This post holds the undriven side of a small robot arm's shoulder; the servo's torque goes into another post. Its datum is the shoulder axis, 39.5 mm above the platform that it stands on. The platform is 3 mm thick and has two slots of 5.25 × 3.25 mm, centred 7 mm to either side below the axis, and between them a hole through which an M3 × 10 screw comes up. At the shoulder, a nylon neck that belongs to the arm turns in the post; it is 4.5 mm across and 3.5 mm long between its collar and a nut. It carries about half of a 94 g arm with its load, 0.5 N, plus pupils' knocks. Classes take it apart often. The maker needs 3,000 a year.

The nylon neck is 3.5 mm long, so a 3 mm sheet sits between collar and nut with 0.5 mm of end play. That settles the thickness, and laser-cut plywood is cheap and ample for 0.5 N.

The shoulder hole is 4.7 mm, 0.2 over the neck. The head is a half circle of 10.5 mm radius about it, and the post runs down 21 mm wide to two 5 mm tabs with chamfered tips.

Wood won't hold a thread through many rebuilds, so the foot has a T-slot for a loose steel M3 nut. The pocket is 5.7 × 2.6 mm, starts 3.3 mm above the foot, and stops the nut from turning. The screw reaches 7 mm up past the platform, beyond the nut's top at 5.7, and the 8.5 mm slot leaves its tip free.

The model, in CadQuery:

```python
"""Pivot upright."""

import cadquery as cq

PLY = 3
M3_HOLE = 3.2
TAB_LEAD = 0.5  # lead-in chamfer of every tab
BUSH_NECK = 4.5
BUSH_HOLE = BUSH_NECK + 0.2
UPRIGHT_W, UPRIGHT_H = 21, 39.5
UPRIGHT_TAB, UPRIGHT_TAB_X = 5, 7
T_SLOT_H, NUT_POCKET, NUT_SEAT = 8.5, (5.7, 2.6), 3.3


def tab(width):
    """A tab one sheet long, that points to -y from the origin."""
    return (
        cq.Workplane("XY")
        .box(width, PLY, PLY, centered=(True, False, False))
        .edges("|Z and <Y")
        .chamfer(TAB_LEAD)
        .translate((0, -PLY, 0))
    )


def upright_blank():
    """The origin is the shoulder's axis."""
    blank = (
        cq.Workplane("XY")
        .moveTo(-UPRIGHT_W / 2, 0)
        .lineTo(-UPRIGHT_W / 2, -UPRIGHT_H)
        .lineTo(UPRIGHT_W / 2, -UPRIGHT_H)
        .lineTo(UPRIGHT_W / 2, 0)
        .threePointArc((0, UPRIGHT_W / 2), (-UPRIGHT_W / 2, 0))
        .close()
        .extrude(PLY)
    )
    for s in (-1, 1):
        blank = blank.union(tab(UPRIGHT_TAB).translate((s * UPRIGHT_TAB_X, -UPRIGHT_H, 0)))
    slot = (
        cq.Workplane("XY")
        .box(M3_HOLE, T_SLOT_H, PLY, centered=(True, False, False))
        .translate((0, -UPRIGHT_H, 0))
    )
    pocket = (
        cq.Workplane("XY")
        .box(*NUT_POCKET, PLY, centered=(True, False, False))
        .translate((0, NUT_SEAT - UPRIGHT_H, 0))
    )
    return blank.cut(slot).cut(pocket)


bush_hole = cq.Workplane("XY").circle(BUSH_HOLE / 2).extrude(PLY)

result = upright_blank().cut(bush_hole)
```
